- Sits on top of a carbon propeller's hub and spreads the pressure of its fasteners.
- Datum: the hub's top face, on the rotor's axis. The hub is 44 mm across.
- Shaft: a 9.95 mm pilot rises 1 mm above the datum, its last 0.5 mm bevelled. An M8 thread continues to 14 mm.
- On the shaft: an M8 nut on a washer of 16 mm outside diameter.
- Round it: four M4 button-head screws on a 28 mm circle, heads 7.6 mm across. They are 30 mm long and pass 18 mm of hub, and need about 8 mm of thread in the motor below.
- Loads: 172 N of lift and 8.3 N m at 3,260 rpm.
- Rain and dust; 360 needed yearly.

Screw heads alone would dent the carbon, so the plate should cover nearly the whole hub. I make it 42 mm across, 1 mm inside the hub's edge all round. The heads reach a radius of 17.8 mm, and the flat top runs to 20 mm, so they sit fully on metal.

Thickness follows from the screws: 30 mm less 18 mm of hub and 8 mm of thread leaves 4 mm.

It is a plain turned disc of 6061, with a reamed 10 mm bore and four 4.5 mm holes drilled in a jig. It is then anodised all over, because bare aluminium corrodes where it touches wet carbon. The pilot's full diameter guides it over only half a millimetre, so it must sit flat on the hub, round the pilot, before the screws are tightened: they have 0.25 mm of play all round in their holes and can't centre it. The M8 washer still bears on a ring from 10 to 16 mm, and clears the screw heads by about 2 mm. A 1 mm chamfer takes the sharp upper edge off a spinning part.

The part in CadQuery (millimetres):

```python
"""Propeller plate."""

import math
import cadquery as cq


def sin(degrees):
    return math.sin(math.radians(degrees))


def cos(degrees):
    return math.cos(math.radians(degrees))


def turned(x, y, degrees):
    return x * cos(degrees) - y * sin(degrees), x * sin(degrees) + y * cos(degrees)


def ring(diameter, count, start=0):
    return [turned(diameter / 2, 0, start + 360 * k / count) for k in range(count)]


CLEAR = {3: 3.4, 4: 4.5, 5: 5.5, 6: 6.6}
PROP_PILOT = 10
PROP_SCREWS = ring(28, 4, 45)
PROP_PLATE_D, PROP_PLATE_T = 42, 4

result = (
    cq.Workplane("XY")
    .circle(PROP_PLATE_D / 2)
    .extrude(PROP_PLATE_T)
    .faces(">Z")
    .edges()
    .chamfer(1)
    .faces(">Z")
    .workplane()
    .hole(PROP_PILOT)
    .pushPoints(PROP_SCREWS)
    .hole(CLEAR[4])
)
```
